- Two of these carry a camera tray above a 22 mm carbon cross tube in a tilting cradle, 60 mm apart along the tube.
- From the tube's axis: the tray's underside lies 22 mm up. The tray is 3 mm thick and has countersunk holes for M3 x 8 screws, 31 mm apart across the tube.
- From below, a clamp half with plain holes on the same 31 mm spacing closes on the tube. Its M3 x 25 screws start 14 mm below the axis.
- The camera weighs 1.0 kg, with its centre of mass about 60 mm from the tube. In a 3 g landing, with the lens pointing in any direction, it must not turn on the tube.
- 200 a year; low mass helps the balance.

Tray screws and clamp screws share the same 31 mm spacing, so one M3 thread on each side, tapped right through, serves both. The clamp screw ends 11 mm above the axis and the tray screw 17 mm above it, so their tips stay 6 mm apart.

The camera's 30 N at 60 mm makes 1.8 N m, or 0.9 for each saddle. Two screws at 500 N each, with a friction of 0.2 on both halves, hold 2 × 0.2 × 1,000 N × 11 mm = 4.4 N m.

I mill it from 6061 plate, 6 mm thick and 38 mm wide, with a half bore that matches the tube and a joint face set back 0.25 mm so that the clamp can close. Between bore and top a 20 x 5 mm window takes out metal that carries little; 3 mm remains above and below it. Anodising finishes it.

CAD program (build123d, mm):

```python
"""Tray saddle. The tube's axis is z, and up is +y: the tray lies on the face at y = 22."""

import math
from build123d import *

TUBE_D = 22
M3 = 3
M3_CLEAR = 3.4
CLAMP_T, CLAMP_GAP, CLAMP_CORNER = 6, 0.5, 1
CLAMP_W = 38
CLAMP_PITCH = 31
CLAMP_FACE = 22  # square of face holes, which this part does without
SADDLE_H, SADDLE_WINDOW = 22, (20, 5)  # tube's axis to the camera tray


def square_of(side, x=0.0, y=0.0):
    return [(x + i * side / 2, y + j * side / 2) for i in (-1, 1) for j in (-1, 1)]


def holes(points, diameter=M3_CLEAR):
    """Round holes in the sketch being drawn."""
    add([Pos(*point) * Face(Wire.make_circle(diameter / 2)) for point in points], mode=Mode.SUBTRACT)


width = CLAMP_W
back = SADDLE_H
pitch = CLAMP_PITCH
hole = M3
face_holes = False
lean = 0.0
window = SADDLE_WINDOW

rise = width / 2 * math.tan(math.radians(lean))
with BuildPart() as half:
    with BuildSketch() as outline:
        Polygon((-width / 2, CLAMP_GAP / 2), (width / 2, CLAMP_GAP / 2), (width / 2, back + rise), (-width / 2, back - rise), align=None)
        fillet(outline.vertices().sort_by(Axis.Y)[2:], CLAMP_CORNER)
        Circle(TUBE_D / 2, mode=Mode.SUBTRACT)
        if face_holes:
            holes([(x, y) for x, y in square_of(CLAMP_FACE) if y > 0], M3)
        if window:
            with Locations((0, (TUBE_D / 2 + back) / 2)):
                SlotOverall(*window, mode=Mode.SUBTRACT)
    extrude(amount=CLAMP_T / 2, both=True)
    with Locations(Plane.XZ), Locations((-pitch / 2, 0), (pitch / 2, 0)):
        Hole(hole / 2)

result = half.part
```
